Design the shaft that carries drive from a model truck's centre gearbox to one axle.

It runs between two steel cups that face each other on one line. Each cup has a 6.2 mm socket and a 2.1 mm slot right across it, and is 10 mm outside. The socket floors are 77.1 mm apart and the mouths 61.1 mm. A 5 mm bore opens behind each floor.

Drive passes through hardened 2 x 10 mm pins, pressed across your part, that slide in the slots. The cups are nominally in line, but mouldings hold them, so allow a little tilt and end play. The shaft must drop out when the axle is slid back 9 mm.

Torque is 1.26 N m in jolts if one axle takes everything, at up to 8,400 rpm, in dust and water. We need 20,000 a year.

Tilt and end play without a bought joint point to a bar with a ball at each end. The 6 mm balls centre in the 6.2 mm sockets, and the pins drive. A plain rod with pins would rattle off centre at 8,400 rpm.

The balls stand 72 mm apart and are flattened 2 mm beyond their middles, so the shaft is 76 mm long. The flat ends can dip into the bores, so the shaft floats about 0.9 mm each way before a ball meets a bore's edge. With the axle slid back 9 mm and the shaft pushed home in one cup, its other end clears the mouth by about 2.5 mm and drops out.

Between them the bar is 3.5 mm. At 1,260 N mm its shear stress is 16 × 1,260 / (π × 3.5³) = 150 MPa, easy for hardened 42CrMo4. Upsetting the balls from thin bar saves turning away most of a 6 mm one; they are then turned true. Each ball has a 2 mm cross hole for its pin, and both holes lie in one plane.

The part in build123d (millimetres):

```python
"""Centre shaft."""

from build123d import *

BALL_D = 6
BONE_D = 3.5
CENTRE_SHAFT_L = 72
XY = Plane.XY
XZ = Plane.XZ
UP, DOWN, AFT, FORE, RIGHT, LEFT = (Vector(v) for v in ((0, 0, 1), (0, 0, -1), (1, 0, 0), (-1, 0, 0), (0, 1, 0), (0, -1, 0)))


def outline(points, r=0):
    """A flat face through points; a third number is that corner's radius, else r."""
    corners = [Vector(*p[:2]) for p in points]
    turn = sum(a.cross(b).Z for a, b in zip(corners, corners[1:] + corners[:1]))
    face = Face(Wire.make_polygon(corners if turn > 0 else corners[::-1]))
    for p, corner in zip(points, corners):
        if radius := (p[2] if len(p) > 2 else r):
            face = face.fillet_2d(radius, [face.vertices().sort_by_distance(corner)[0]])
    return face


def cylinder(a, b, d, d_end=None):
    way = Vector(b) - Vector(a)
    plane = Plane(a, z_dir=way)
    return Solid.make_cone(d / 2, d_end / 2, way.length, plane) if d_end else Solid.make_cylinder(d / 2, way.length, plane)


def rod(a, b, d, d_end=None):
    add(cylinder(a, b, d, d_end))


def ball(centre, d, pole=UP):
    return Solid.make_sphere(d / 2, Plane(centre, z_dir=pole))


def drill(holes):
    """Each hole is (mouth, floor, diameter)."""
    add([cylinder(*hole) for hole in holes], mode=Mode.SUBTRACT)


def spun(profile, plane=XY):
    """A profile of (radius, height), or its face, turned about the plane's normal."""
    face = outline(profile) if isinstance(profile, list) else profile
    return Solid.revolve(face.moved(XZ.location), 360, Axis.Z).moved(plane.location)


def shaft(profile):
    add(spun([(0, profile[0][1]), *profile, (0, profile[-1][1])]))


BONE_TIP = 2  # the balls are flattened this far from their middles
length = CENTRE_SHAFT_L
d = BALL_D
neck = None

with BuildPart() as part:
    if neck:
        half = [(neck[0] / 2, 0), (neck[0] / 2, neck[1]), (BONE_D / 2, neck[1] + 1)]
        shaft(half + [(r, length - z) for r, z in reversed(half)])
    else:
        rod((0, 0, 0), (0, 0, length), BONE_D)
    add([ball((0, 0, z), d) for z in (0, length)])
    add(cylinder((0, 0, -BONE_TIP), (0, 0, length + BONE_TIP), 10), mode=Mode.INTERSECT)
    drill([((-4, 0, z), (4, 0, z), 2) for z in (0, length)])

result = part.part
```
